An air-driven indexing table reports "locked" through a proximity switch that looks at the end of a moving rod. This part carries the switch on a fixed sleeve around that rod. Positions are from the sleeve's axis and the cover face it comes out of.

- Sleeve: 8 mm across, 17 mm long, horizontal. It is cut open underneath from 0.5 to 11.5 mm; only its last 5.5 mm are a full tube.
- Switch: 8 x 8 x 44 mm, lying crosswise below, its sensing face 3.5 mm under the axis and its centreline 6 mm from the cover. It has two holes for M3 on that centreline, 6.5 mm to one side of the axis and 13.5 mm to the other.
- Fitters shift it 1.5 mm either way along the sleeve with hand tools, then fix it.
- Apart from the rod, no metal within 4.5 mm above the sensing spot, 7.5 mm wide.
- Nothing beyond 22 mm from the cover.
- Indoors, fine swarf. 300 a year, without dies.

The holder has to grip a sleeve that is only whole at its tip, and keep metal away from the switch. I mill it from 7075 bar, 16 x 30 x 12 mm, and anodise it black.

An 8 mm bore runs through, with a 1 mm slit to one side. The bore is closed underneath only over its outer 7 mm, which at mid-setting take in the whole end of the sleeve, and the M3 clamp screw sits there. Its head lies in a pocket beside the switch, so a key reaches it from below.

The switch lies in an open rebate 8.2 mm wide, whose roof sets its face 3.5 mm under the axis. Above the sensing spot a window, 7.5 mm wide and 9 long, opens into the bore.

One switch screw falls on the slit side. Its thread is in the lower jaw only, with a 3.4 mm clearance hole above, so it cannot pull the slit together. The clamp screw has its thread in the upper jaw, 5.5 mm deep.

The part in OpenSCAD (millimetres):

```openscad
// Sensor holder. The origin is on the sleeve's axis, at the holder's face nearest the cover:
// 2 mm from the cover at mid-setting. X points to the cover, Z up.

$fn = 96;
eps = 0.01;

EDGE = 0.5;
TAIL_D = 6;
SLEEVE_D = 8;
HOLDER_W = 16;
HOLDER_Y = [-12, 18];
HOLDER_H = 12;
SLIT = 1;
SENSOR = 8;
SENSOR_GAP = 0.5;
SENSOR_TOP = -TAIL_D / 2 - SENSOR_GAP;
SENSOR_SCREWS = [[-SENSOR / 2, -6.5], [-SENSOR / 2, 13.5]];
CLAMP_SCREW = [-13, -8];
CLAMP_HEAD = [6, 3];  // open pocket for the clamp screw's head
WINDOW_W = 7.5;  // through it the switch senses the end of the rod, TAIL_D across
WINDOW_L = 9;
REBATE = SENSOR + 0.2;

near = HOLDER_Y[0];
far = HOLDER_Y[1];
bottom = -HOLDER_H / 2;

module block(low, high) {
    translate(low) cube(high - low);
}

module outline() {
    hull() {
        translate([-HOLDER_W + EDGE, near]) square([HOLDER_W - 2 * EDGE, far - near]);
        translate([-HOLDER_W, near + EDGE]) square([HOLDER_W, far - near - 2 * EDGE]);
    }
}

module body() {
    translate([0, 0, bottom]) hull() {
        linear_extrude(HOLDER_H - EDGE) outline();
        linear_extrude(HOLDER_H) offset(delta = -EDGE) outline();
    }
}

// Screw hole with one diameter below the slit and another above it.
module screw_hole(point, lower_d, upper_d) {
    translate([point[0], point[1], bottom - eps]) cylinder(d = lower_d, h = -bottom + 2 * eps);
    translate(point) cylinder(d = upper_d, h = HOLDER_H / 2 + eps);
}

difference() {
    body();

    translate([eps, 0, 0]) rotate([0, -90, 0]) cylinder(d = SLEEVE_D, h = HOLDER_W + 2 * eps);

    block([-REBATE, near - eps, bottom - eps], [eps, far + eps, SENSOR_TOP]);

    translate([0, 0, bottom - eps]) linear_extrude(-bottom + eps)
        offset(r = 1.5) offset(delta = -1.5) square([2 * WINDOW_L, WINDOW_W], center = true);

    block([-HOLDER_W - eps, near - eps, -SLIT / 2], [eps, 0, SLIT / 2]);

    translate([0, 0, bottom - eps]) linear_extrude(CLAMP_HEAD[1] + eps) hull() {
        translate(CLAMP_SCREW) circle(d = CLAMP_HEAD[0]);
        translate([-HOLDER_W, CLAMP_SCREW[1]]) circle(d = CLAMP_HEAD[0]);
    }

    translate([SENSOR_SCREWS[1][0], SENSOR_SCREWS[1][1], bottom - eps])
        cylinder(d = 3, h = HOLDER_H + 2 * eps);
    screw_hole(SENSOR_SCREWS[0], 3, 3.4);
    screw_hole(CLAMP_SCREW, 3.4, 3);
}
```
